- Carries the fixed pivot bracket of a leg linkage on the rear of a small hip servo.
- Datum: the servo's axis; y forward, z up.
- Servo: rear face at y = −16, lug faces at x = ±16. Each lug has M2 threads at y = −13.7 and z = −14.5, −22.5 and −30.5. Between the lugs there is 25 mm of width, 3.6 mm deep. Gear covers bulge past the lug faces forward of y = −9.5.
- Bracket: flat base at y = −17.5, centred at z = −22.5. Four M2 screws on a 16 × 16 mm square, and two 2 mm spring pins 8 mm above and below the centre.
- Its pivot lies 25 mm behind that base and takes up to about 70 N.
- The bracket's nuts can't be reached once the servo is in.
- Two a year, for indoor use.

Only 1.5 mm lies between the servo's back and the bracket's base, so the web is 1.5 mm thick. The nuts go into the hollow between the lugs instead. A 24.4 mm wide pad, 1.8 mm thick, fills that hollow with 0.3 mm to spare each side, and its hexagonal pockets keep the 1.6 mm nuts from turning. Behind the pad 1.8 mm stays free, so a nut can slip out of its pocket once its screw is removed: take the servo out before the bracket.

Two ears, 2 mm thick, reach round to the lug threads, three screws each. They stop at y = −10, 0.5 mm short of the gear covers. Inside they are 0.3 mm wider than the servo, with a chamfered mouth.

The worst pull, 70 N at 25 mm, makes 1.75 N m. Over the 16 mm screw pitch that is 55 N a screw. Round a nut the web shears at 55 N / (13.9 × 1.5 mm²) = 2.6 MPa, little for PA12.

Bending asks more of it. From the pad's edge to the middle of an ear the web is bare for 5 mm, and half its height, 11.5 mm, takes the 55 N there. Held at both ends, it sees 55 N × 5 mm / 2 = 138 N mm; over 11.5 × 1.5² / 6 = 4.3 mm³ that is 32 MPa, two thirds of the 48 MPa at which sintered PA12 breaks. It holds only while the ears' screws are tight: an ear free to turn would double the stress.

Sintering forms pockets, ears and pin holes together, and two pieces would never pay for a mould.

The part in FreeCAD (millimetres):

```python
"""Side frame. Carries the upper bar's bracket on the side of the hip pitch servo. The pad between the servo's flanges keeps its nuts from turning."""

import math
import FreeCAD as App
import Part
from FreeCAD import Vector

thigh_pivot = (-42.5, -22.5)    # upper bar's pivot from the hip pitch axis
clear = {2: 2.2, 2.5: 2.7, 3: 3.2, 4: 4.5, 5: 5.5}
nut_size = {2: (4, 1.6), 2.5: (5, 2), 3: (5.5, 2.4)}
dowel_d = 2
fork_lead = 0.5
fork_play = 0.3
grid = 8                        # hole pitch of the servo brackets
square = [(x, y) for x in (-grid, grid) for y in (-grid, grid)]
dowel_pair = [(0, -grid), (0, grid)]


class small:
    width = 32
    ledge = 16
    flange = 3.5
    rib = 9.5
    side_y = 13.7
    side_z = (14.5, 22.5, 30.5)


u_depth = 25
u_window = (9, 5)
side_web, side_pad, ear_t, ear_gap, ear_end = 1.5, 1.8, 2, 0.5, 3     # side frame
flange_gap, nut_play = 0.3, 0.1
small_ear = small.ledge + fork_play / 2
side_frame_holes = [(-small.side_y, -z) for z in small.side_z]


def fork_mouth(half, end, way):
    """What the lead-in takes off a fork that is 2 * half wide inside, ends at y = end and opens toward way."""
    wide, inner = half + fork_lead, end - way * fork_lead
    points = [Vector(-wide, end, 0), Vector(wide, end, 0), Vector(half, inner, 0), Vector(-half, inner, 0)]
    return Part.Face(Part.makePolygon(points + points[:1]))


back, top, bottom = -small.width / 2, ear_end - small.side_z[0], -ear_end - small.side_z[-1]
mid = thigh_pivot[1]
height = u_depth - 2

web_half = small_ear + ear_t
web = Part.makeBox(2 * web_half, side_web, height, Vector(-web_half, back - side_web, mid - height / 2))

pad_half = small.ledge - small.flange - flange_gap
pad = Part.makeBox(2 * pad_half, side_pad, height, Vector(-pad_half, back, mid - height / 2))
nut_r = (nut_size[2][0] + nut_play) / 2 / math.cos(math.radians(30))
nuts = []
for x, z in square:
    points = [Vector(x + nut_r * math.cos(math.radians(60 * i)), back, mid + z + nut_r * math.sin(math.radians(60 * i)))
              for i in range(6)]
    nuts.append(Part.Face(Part.makePolygon(points + points[:1])).extrude(Vector(0, side_pad, 0)))
pad = pad.cut(nuts)

ear_y = -small.rib - ear_gap
ear = Part.makeBox(ear_t, ear_y - back, top - bottom, Vector(small_ear, back, bottom))
corners = [e for e in ear.Edges if abs(e.CenterOfMass.y - ear_y) < 1e-4 and abs(e.Length - ear_t) < 1e-4]
ear = ear.makeFillet(ear_end, corners)
ear = ear.cut([Part.makeCylinder(clear[2] / 2, ear_t + 2, Vector(small_ear - 1, y, z), Vector(1, 0, 0))
               for y, z in side_frame_holes])

frame = web.multiFuse([pad, ear, ear.mirror(Vector(0, 0, 0), Vector(1, 0, 0))]).removeSplitter()

mouth = fork_mouth(small_ear, ear_y, 1)
mouth.translate(Vector(0, 0, mid - u_depth))
frame = frame.cut(mouth.extrude(Vector(0, 0, 2 * u_depth)))

start = back - side_pad
openings = [Part.makeBox(u_window[0], 2 * side_pad, u_window[1], Vector(-u_window[0] / 2, start, mid - u_window[1] / 2))]
for holes, d in ((square, clear[2]), (dowel_pair, dowel_d)):
    for x, z in holes:
        openings.append(Part.makeCylinder(d / 2, 2 * side_pad, Vector(x, start, mid + z), Vector(0, 1, 0)))

result = frame.cut(openings).removeSplitter()
Part.show(result)
```
